A hot-swap tray needs a chassis, UL 94 V-0, that holds one 2.5-inch drive (69.6 to 70.1 mm wide, 15 high) without vertical rattle in a bay 77 wide and 17 high; 200,000 a year. From the centre of its front face (x right, y rearward, z up), the drive fills y 3.15 to 103.6, with M3 holes at y 13 and 89.6, z 4.5, for 90° countersunk screws; a handle unit is fixed by 2 mm screws at x ±29, z 0, the right one pulling about 290 N, and by 1.5 mm pegs at x ±26.3, z 5.3, and 0.5 l/s of air passes between. Each hole takes a 0.2 mm contact clip that hooks round a 1.9 mm wall 5 mm beyond it and reaches 26 mm the other way, ending on the inner face; two 1.5 mm light pipes run along x -36, z -1.6 and -4.2, and step to x -33.5, z ±2.3 at the front.

The chassis has to be structure, spring and light channel in 3.45 mm a side, so I injection mould it in one piece of PC-ABS V-0.

The rails are 3 mm thick and 70.3 mm apart, which clears the widest drive by 0.2 mm. Eight bows rise to 17.6 mm overall and flatten 0.3 mm each in the bay. The lower left ones are 1.6 mm thick instead of 1.1, because the light pipes' channel narrows them.

The crossbar is 1.2 to 2 mm thick round three windows for the air, and 2.7 mm at its lower corners, where the handle's pull enters the rails. One peg hole is round and the other a slot, so the pegs can't bind.

Pockets 0.85 mm deep outside and 0.25 mm inside leave the 1.9 mm wall for each clip's hook. The rail tips taper 0.6 mm a side to find the bay.

The part in CadQuery (millimetres):

```python
"""Frame."""

import math
import cadquery as cq

DRAFT, PLAY = 0.5, 0.2
DRIVE_W, DRIVE_H, DRIVE_PLAY = 69.85, 15, 0.45
HOLE_PITCH, HOLE_FROM_BASE, HOLE_D, HOLE_Y = 76.6, 3, 3.4, 13
HOLE_Z, MID_Y = DRIVE_H / 2 - HOLE_FROM_BASE, HOLE_Y + HOLE_PITCH / 2
RAIL_T, RAIL_H, RAIL_L = 3, 15.4, 103.6
INNER = (DRIVE_W + DRIVE_PLAY) / 2
OUTER, EDGE = INNER + RAIL_T, RAIL_H / 2
TIP_L, TIP_TAPER, TIP_R, CORNER_R = 3, 0.6, 2, 0.8
CUTAWAY_Y, CUTAWAY_Z = 92, -2
BOW_AT, BOW_SPAN, BOW_SLOT, BOW_TOP, SLOT_RISE = 19, 26, 23, 8.8, 1
UPPER_BOW, LOWER_RIGHT_BOW = (1.1, 5.8, 0.3), (1.1, 4.6, 0.9)
LOWER_LEFT_BOW = (1.6, 5.4, 0.3)  # the light pipes' rebate narrows it, so it is thicker
NOTCH_W, NOTCH_DEEP = 3.6, 1
BAR_T, BAR_END_T, BAR_HALF, GUSSET = 2, 1.4, 25, 3.9
BAR_LOW_T, CORNER_T, CORNER_TOP = 1.2, 2.7, 7  # the lower rim lets the air out, and thick corners take the handle's pull
BAR_VENTS = [(-25, -14.2, 9.2), (-6.5, -1.8, 9.2), (1.8, 23.5, 11)]  # from, to and height; lower beside the strip that backs a spring in the handle unit
RECESSES, RECESS_DEEP = [(45.5, 50.5), (83, 90.8)], 1.8  # in the right rail; they run out at its lower edge
TIP_SLOT_Y, TIP_SLOT_Z = (99.8, 102), (2, 6.3)
KEY_Y, KEY_Z = (90, 93.5), -5
PEEP_Y, PEEP_Z = (80, 83), (-2.7, 0.3)
POCKET_DEEP, NECK_DEEP, TAIL_DEEP = 0.85, 1.7, 1.6
INSIDE_DEEP = 0.25  # the tongue's pocket is shallow and runs out at the upper edge
INSIDE_FROM, WINDOW_FROM, WINDOW_TO, PLATE_FROM, TAIL_FROM, TAIL_TO = 11.3, 14, 22, 34.4, 43.3, 46.5
SEAT_W, PLATE_SEAT_W, TAIL_SEAT_W = 4.5, 6.8, 3.9
POCKET = OUTER - POCKET_DEEP
CLIP_SEAT = [((OUTER - NECK_DEEP, OUTER), (WINDOW_TO, PLATE_FROM), SEAT_W), ((POCKET, OUTER), (PLATE_FROM, TAIL_FROM), PLATE_SEAT_W),
             ((INNER, OUTER), (WINDOW_FROM, WINDOW_TO), SEAT_W), ((INNER, OUTER), (TAIL_FROM, TAIL_TO), TAIL_SEAT_W)]
INNER_POCKETS = [(INSIDE_FROM, WINDOW_FROM + 1, INSIDE_DEEP), (TAIL_FROM - 2, TAIL_FROM, INSIDE_DEEP), (TAIL_FROM - 0.3, TAIL_TO + 0.3, TAIL_DEEP)]
CLIP_T = 0.2
SINK_D = 5
DOT_X, DOT_Z = -33.5, 2.3
SCREW_X = 29
SCREW_HEAD = 4
CLEAR_D = 2.3
PEG_X = 26.3
PEG_Z = 5.3
PEG_HOLE = 1.6
PIPE_BORE = 1.7
PIPE_X = -36
PIPE_Z = (-1.6, -4.2)
REBATE = PIPE_BORE / 2 - PIPE_X
JOG_FROM = -7.5
JOG_TO = 5.5
TAB_T, TAB_Y, TAB_REACH = 1.2, (0.1, 1.4), 1.8
TUNNEL_L, SADDLE, SHROUD_L, SADDLE_MOUTH = 10, (47, 50), 4, 1.1


def block(xs, ys, zs):
    """A box between two values on each axis."""
    spans = [sorted(s) for s in (xs, ys, zs)]
    return cq.Workplane("XY").box(*(b - a for a, b in spans), centered=False).translate(tuple(a for a, _ in spans))


def both(size, about=0):
    return about - size / 2, about + size / 2


def rounded(width, height, r):
    """A sketch of a rectangle with corners of radius r."""
    return cq.Sketch().rect(width, height).vertices().fillet(r)


def spread(length):
    """How far a drafted wall leans out over this length."""
    return length * math.tan(math.radians(DRAFT))


def widening(xs, ys, start, end):
    """A rectangle in x and y, run from one z to another and widening by the draft."""
    length = abs(end - start)
    # Drawn at its wide end, it narrows back toward the start.
    plane = cq.Plane(origin=(sum(xs) / 2, sum(ys) / 2, end), xDir=(1, 0, 0), normal=(0, 0, start - end))
    return (
        cq.Workplane(plane)
        .rect(abs(xs[1] - xs[0]) + 2 * spread(length), abs(ys[1] - ys[0]) + 2 * spread(length))
        .extrude(length, taper=DRAFT)
    )


def arch(side, middle, span, foot, crown, floor, r=0):
    """A piece of a rail with a flat floor, an arched roof and corners of radius r."""
    a, b = both(span, middle)
    body = (
        cq.Workplane("YZ", origin=(side * OUTER, 0, 0))
        .moveTo(a, foot)
        .threePointArc((middle, crown), (b, foot))
        .lineTo(b, floor)
        .lineTo(a, floor)
        .close()
        .extrude(-side * (RAIL_T + 1))
    )
    return body.edges("|X").fillet(r) if r else body


def pipe_jog(k):
    """How far pipe k steps across and up from its channel to its dot."""
    return DOT_X - PIPE_X, (DOT_Z, -DOT_Z)[k] - PIPE_Z[k]


def pipe_slot(k, far, wide, deep):
    """A round-ended slot from the channel of pipe k to a distance along its jog."""
    across, up = pipe_jog(k)
    plane = cq.Plane(origin=(PIPE_X, 0, PIPE_Z[k]), xDir=(across, 0, up), normal=(0, -1, 0))
    return cq.Workplane(plane).center(far / 2, 0).slot2D(far + wide, wide).extrude(-deep)


def jogged(k, y):
    """How far pipe k has stepped aside at this y, in the rear half of its jog."""
    jog = math.hypot(*pipe_jog(k))
    radius = ((JOG_TO - JOG_FROM) ** 2 + jog ** 2) / (4 * jog)
    return radius - (radius ** 2 - (JOG_TO - y) ** 2) ** 0.5


SCREWS, PEGS = [(-SCREW_X, 0), (SCREW_X, 0)], [(-PEG_X, PEG_Z), (PEG_X, PEG_Z)]


def frame_room(up):
    """The room between the rails above or below the mid-plane, widening from there by the draft."""
    corner = INNER - GUSSET
    behind = CORNER_T + 1
    if up > 0:
        plan = [(both(2 * corner), (BAR_T, behind))]
        for side in (1, -1):
            plan.append(((side * BAR_HALF, side * corner), (BAR_END_T, behind)))
    else:
        plan = [(both(2 * BAR_HALF), (BAR_T, behind)), ((BAR_VENTS[1][0], BAR_HALF), (BAR_LOW_T, behind))]
        for run in RECESSES:
            plan.append(((0, INNER + RECESS_DEEP), run))
    room = widening(both(2 * INNER), (CORNER_T, RAIL_L + 1), 0, up * RAIL_H)
    for xs, ys in plan:
        room = room.union(widening(xs, ys, 0, up * RAIL_H))
    if up < 0:
        for run in [(TUNNEL_L, SADDLE[0]), (SADDLE[1], RAIL_L - SHROUD_L)]:
            room = room.union(widening(both(2 * (REBATE - INNER), -INNER), run, PIPE_Z[0] + PIPE_BORE / 2, -RAIL_H))
        return room
    for near, far, deep in INNER_POCKETS:
        for y in both(near + far, MID_Y):
            room = room.union(widening(both(2 * (INNER + deep)), both(far - near, y), HOLE_Z - SEAT_W / 2, RAIL_H))
    # The upper edge tapers into the corners, and the screws' heads dip below the mid-plane.
    edge = (
        cq.Workplane(cq.Plane(origin=(0, 0, RAIL_H), xDir=(-1, 0, 0), normal=(0, 0, -1)))
        .polyline([(corner, BAR_END_T), (INNER, CORNER_T), (INNER, CORNER_T + 1), (corner, CORNER_T + 1)])
        .close()
        .offset2D(spread(RAIL_H - CORNER_TOP), "intersection")
        .extrude(RAIL_H - CORNER_TOP, taper=DRAFT)
    )
    heads = (
        cq.Workplane("XZ", origin=(0, BAR_END_T, 0))
        .pushPoints(SCREWS)
        .circle(SCREW_HEAD / 2 + PLAY)
        .extrude(BAR_END_T - CORNER_T)
    )
    return room.union(edge).union(edge.mirror("YZ")).union(heads)


def pipe_tunnel():
    """The light pipes' way through the crossbar and the root of the left rail, with the slots for their jogs and tabs."""
    tunnel = (
        cq.Workplane("ZX", origin=(PIPE_X + PLAY / 2, 0, sum(PIPE_Z) / 2))
        .placeSketch(rounded(PIPE_Z[0] - PIPE_Z[1] + PIPE_BORE + PLAY, PIPE_BORE + 2 * PLAY, 0.5))
        .extrude(TUNNEL_L + PLAY, taper=DRAFT)
    )
    for k in (0, 1):
        tunnel = tunnel.union(pipe_slot(k, jogged(k, 0) + PLAY, PIPE_BORE, CORNER_T + 1))
        tunnel = tunnel.union(pipe_slot(k, math.hypot(*pipe_jog(k)) + TAB_REACH, TAB_T + PLAY, TAB_Y[1] + PLAY / 2))
    return tunnel


def side_rail(side):
    """The right (1) or left (-1) rail, before the room between the rails is cut."""
    xs = (side * OUTER, side * (OUTER - RAIL_T - 1))
    rail = block(xs, (0, RAIL_L), both(RAIL_H))
    if side > 0:
        rail = rail.cut(block(xs, (CUTAWAY_Y, RAIL_L), (-EDGE, CUTAWAY_Z)))
        rail = rail.edges("|X").filter(lambda e: abs(e.Center().y - CUTAWAY_Y) < 0.01).fillet(CORNER_R)
    rail = rail.edges("|X").edges(">Y").fillet(TIP_R if side > 0 else TIP_R / 2)
    for up, (thick, floor, r) in [(1, UPPER_BOW), (-1, LOWER_RIGHT_BOW if side > 0 else LOWER_LEFT_BOW)]:
        for y in both(2 * BOW_AT, MID_Y):
            rail = rail.union(arch(side, y, BOW_SPAN, up * EDGE, up * BOW_TOP, 0))
            rail = rail.cut(arch(side, y, BOW_SLOT, up * (BOW_TOP - thick - SLOT_RISE), up * (BOW_TOP - thick), up * floor, r))
    rail = rail.cut(block(xs, both(NOTCH_W, MID_Y), (EDGE - NOTCH_DEEP, EDGE)))
    # Lead-in for the bay's guides
    lead_in = (
        cq.Workplane("XY")
        .polyline([(side * OUTER, RAIL_L - TIP_L), (side * OUTER, RAIL_L), (side * (OUTER - TIP_TAPER), RAIL_L)])
        .close()
        .extrude(RAIL_H, both=True)
    )
    return rail.cut(lead_in)


# Crossbar: its vents, and the holes for the handle unit's screws and pegs; the right peg's hole is a slot
frame = block(both(2 * INNER), (0, CORNER_T + 1), both(RAIL_H)).union(side_rail(1)).union(side_rail(-1))
frame = frame.edges("|Z").edges("<Y").fillet(CORNER_R)
frame = frame.cut(frame_room(1)).cut(frame_room(-1))
for a, b, high in BAR_VENTS:
    frame = frame.cut(
        cq.Workplane("XZ", origin=((a + b) / 2, 0, 0)).placeSketch(rounded(b - a, high, 1)).extrude(-CORNER_T)
    )
frame = frame.cut(cq.Workplane("XZ").pushPoints(SCREWS).circle(CLEAR_D / 2).extrude(-CORNER_T))
frame = frame.cut(cq.Workplane("XZ").pushPoints(PEGS[:1]).circle(PEG_HOLE / 2).extrude(-CORNER_T))
frame = frame.cut(cq.Workplane("XZ").pushPoints(PEGS[1:]).slot2D(2 * PLAY + PEG_HOLE, PEG_HOLE).extrude(-CORNER_T))

# Seats of the four clips
for side in (1, -1):
    for end in (1, -1):
        for deep, run, wide in CLIP_SEAT:
            frame = frame.cut(block([side * x for x in deep], [MID_Y + end * y for y in run], both(wide, HOLE_Z)))
    seat = cq.Plane(origin=(side * POCKET, MID_Y, HOLE_Z), xDir=(0, 1, 0), normal=(side, 0, 0))
    frame = (
        frame.copyWorkplane(cq.Workplane(seat))
        .pushPoints([(y, 0) for y in both(HOLE_PITCH)])
        .cskHole(HOLE_D, SINK_D - 2 * CLIP_T, 90, depth=RAIL_T)
    )
frame = frame.cut(block((INNER, OUTER), TIP_SLOT_Y, TIP_SLOT_Z))

# Left rail: a key notch, a window, and the light pipes' way; at the tip each pipe has a shroud of its own.
frame = frame.cut(block((-OUTER, -INNER), KEY_Y, (-EDGE, KEY_Z)))
frame = frame.cut(block((-OUTER, -INNER), PEEP_Y, PEEP_Z))
frame = frame.cut(pipe_tunnel())
for (start, end), back in [(SADDLE, RAIL_T), ((RAIL_L - SHROUD_L, RAIL_L), 0)]:
    for z in PIPE_Z:
        bore = (
            cq.Workplane("XZ", origin=(PIPE_X - back / 2, end + PLAY, z))
            .placeSketch(rounded(back + PIPE_BORE, PIPE_BORE, 0.8))
            .extrude(end - start + 2 * PLAY)
        )
        mouth = block(both(PIPE_BORE, -INNER), (start - PLAY, end + PLAY), both(SADDLE_MOUTH, z))
        frame = frame.cut(bore).cut(mouth)

result = frame
```
